At the top of each slim upright on a capsule's body, this fitting ties the tube to the body and holds an insert above it: either a plain cap or a guide for a sliding 10 mm rod. Measured from the tube's upper end, the tube is 20 mm outside with a 17 mm bore, the body's edge and the insert's shoulder lie 28 mm higher, the insert's shank is 12.04 mm across and 14 mm long, and the body is a cylinder of 125 mm radius, 139 mm from the tube's axis, with M4 threads 7 mm up and 18 mm to either side. On the rod's upstroke a 16 mm collar stops against the fitting's underside, 5 mm below the tube's end, with up to 350 N; twelve fittings are needed a year.

One milled piece of 6061 does all three jobs: it centres the tube, holds the insert and screws to the body. It is cut and reamed from the spigot's end, then faced, so spigot and bore share one setting and line up.

The bore is 12 mm right through. The insert's 12.04 mm shank presses into it, and the 10 mm rod passes with 1 mm a side. The 16.8 mm spigot reaches 5 mm into the tube, and its end face is the stop for the collar. Between 12 and 16 mm that face has 88 mm², so 350 N gives about 4 MPa before chamfers.

The ears are hollowed to 125 mm radius and are about 5 mm thick at the M4 screws. A 5.2 mm fillet joins them to the 20 mm boss.

CAD program (CadQuery, mm):

```python
"""Tube head."""

import math
import cadquery as cq

CLEAR = {2.5: 2.9, 3: 3.4, 4: 4.5, 5: 5.5, 6: 6.6, 8: 9, 10: 11}
EDGE = 0.3
SLEEVE_R = 125
SLEEVE_TOP = 302
UPRIGHT_R = 139
HEAD_H = 28
HEAD_SCREW_Z = 281
HEAD_Z = SLEEVE_TOP - HEAD_H
HEAD_EAR = 129
EAR_PAST = 5
EAR_FILLET = 5.2
TUBE_D, TUBE_WALL, TUBE_SCREWS = 20, 1.5, 18
SPIGOT_H = 5
CAP_SHANK = 12


def fitting_outline(d, seat, ear, screws):
    """A round boss with two ears, hollowed to lie on the body."""
    ear_x = ear - UPRIGHT_R
    ear_y = screws + EAR_PAST
    seat_x = math.sqrt(seat ** 2 - ear_y ** 2) - UPRIGHT_R
    fillet_x = ear_x + EAR_FILLET
    fillet_y = math.sqrt((d / 2 + EAR_FILLET) ** 2 - fillet_x ** 2)
    share = d / 2 / (d / 2 + EAR_FILLET)
    boss_x, boss_y = fillet_x * share, fillet_y * share
    return (
        cq.Workplane("XY")
        .moveTo(seat_x, -ear_y)
        .lineTo(ear_x, -ear_y)
        .lineTo(ear_x, -fillet_y)
        .tangentArcPoint((boss_x, -boss_y), relative=False)
        .threePointArc((d / 2, 0), (boss_x, boss_y))
        .tangentArcPoint((ear_x, fillet_y), relative=False)
        .lineTo(ear_x, ear_y)
        .lineTo(seat_x, ear_y)
        .threePointArc((seat - UPRIGHT_R, 0), (seat_x, -ear_y))
        .close()
    )


def ear_holes(ear, screws, z, d, depth):
    return (
        cq.Workplane("YZ", origin=(ear - UPRIGHT_R, 0, z))
        .pushPoints([(-screws, 0), (screws, 0)])
        .circle(d / 2)
        .extrude(-depth)
    )


TUBE_HEAD_OUTLINE = (TUBE_D, SLEEVE_R, HEAD_EAR, TUBE_SCREWS)
EAR_DEPTH = 10
TUBE_SPIGOT = TUBE_D - 2 * TUBE_WALL - 0.2
TUBE_HEAD_EARS = ear_holes(HEAD_EAR, TUBE_SCREWS, HEAD_SCREW_Z - HEAD_Z, CLEAR[4], EAR_DEPTH)


head = (
    fitting_outline(*TUBE_HEAD_OUTLINE)
    .extrude(HEAD_H)
    .union(cq.Workplane("XY").circle(TUBE_SPIGOT / 2).extrude(-SPIGOT_H))
    .cut(cq.Workplane("XY", origin=(0, 0, -SPIGOT_H)).circle(CAP_SHANK / 2).extrude(SPIGOT_H + HEAD_H))
)

# Chamfers the whole circles at both ends
head = head.faces("<Z or >Z").edges().filter(lambda e: e.IsClosed()).chamfer(EDGE)

result = head.cut(TUBE_HEAD_EARS)
```
